Two steel plates, each 2 mm thick, form the frame of a switch drive. Four of these spacers hold them parallel.

- Clear distance between the plates: 30.5 mm.
- Rear plate: a 4.0 mm hole for each spacer. The joint is permanent, and may stand at most 2 mm proud behind.
- Front plate: a 3.4 mm hole. It is fitted last, with an M3 x 6 screw from the front.
- A solenoid on the front plate pulls sideways with up to 260 N, shared by the four.
- The edge of a circuit board passes 4.1 mm from the axis of one spacer.
- Indoor air; no access after assembly.

Yearly need: 80,000.

A short round piece with a stepped end, 80,000 a year: it is headed from C10C wire, which also stays soft enough to rivet. Drilling, tapping and zinc plating follow.

The body is 7 mm thick and 30.5 mm long. That leaves 0.6 mm to the board's edge and gives the plates a shoulder to sit on. Each pillar takes 65 N sideways. Held at both ends, it sees 65 x 30.5 / 2 = 990 N mm, or about 30 MPa in the body and at most 160 MPa in the 4 mm spigot at its rear. The body's diameter is therefore set by the shoulder and not by strength.

At the rear a 4 mm spigot passes through the plate and is spun into a head 5.6 mm wide and 1 mm high, inside the 2 mm allowed. At the front the M3 thread is 6.5 mm deep in a 9 mm hole. The screw enters 4 mm, so it clamps the plate before it runs out of thread.

CAD program (CadQuery, mm):

```python
"""Pillar."""

import cadquery as cq

DRILL_POINT = 0.3
REAR_Z = 8
CHEEK_Z = 40.5
CHEEK_T = 2
REAR_TOP = REAR_Z + CHEEK_T
STUD_D = 4
COLLAR_D = 7
PILLAR_L = CHEEK_Z - REAR_TOP
PILLAR_THREAD = (3, 2.5, 6.5, 9)


def turned(*corners):
    """A profile of (radius, z) revolved about Z."""
    return cq.Workplane("XZ").polyline(corners).close().revolve(360, (0, 0, 0), (0, 1, 0))


def riveted_end(d, shoulder, plate, riveted):
    """Profile of a spigot through a plate that lies behind the shoulder: with its spun head, or with the stock for it."""
    r, face, high = d / 2, shoulder - plate, d / 4
    head = ((r, face), (1.4 * r, face), (1.2 * r, face - high), (0, face - high)) if riveted else ((r, face - 1.7 * high), (0, face - 1.7 * high))
    return (r, shoulder), *head


def tapped_end(thread, mouth):
    """Profile of a blind tapped hole, from the drill's point to its mouth; thread: diameter, drill, and the depth of each."""
    d, drill, tapped_l, drilled_l = thread
    return ((0, mouth - drilled_l - DRILL_POINT * drill), (drill / 2, mouth - drilled_l), (drill / 2, mouth - tapped_l), (d / 2, mouth - tapped_l), (d / 2, mouth))


length = PILLAR_L
thread = PILLAR_THREAD
riveted = True

pillar = turned(*tapped_end(thread, length), (COLLAR_D / 2, length), (COLLAR_D / 2, 0), *riveted_end(STUD_D, 0, CHEEK_T, riveted))

result = pillar
```
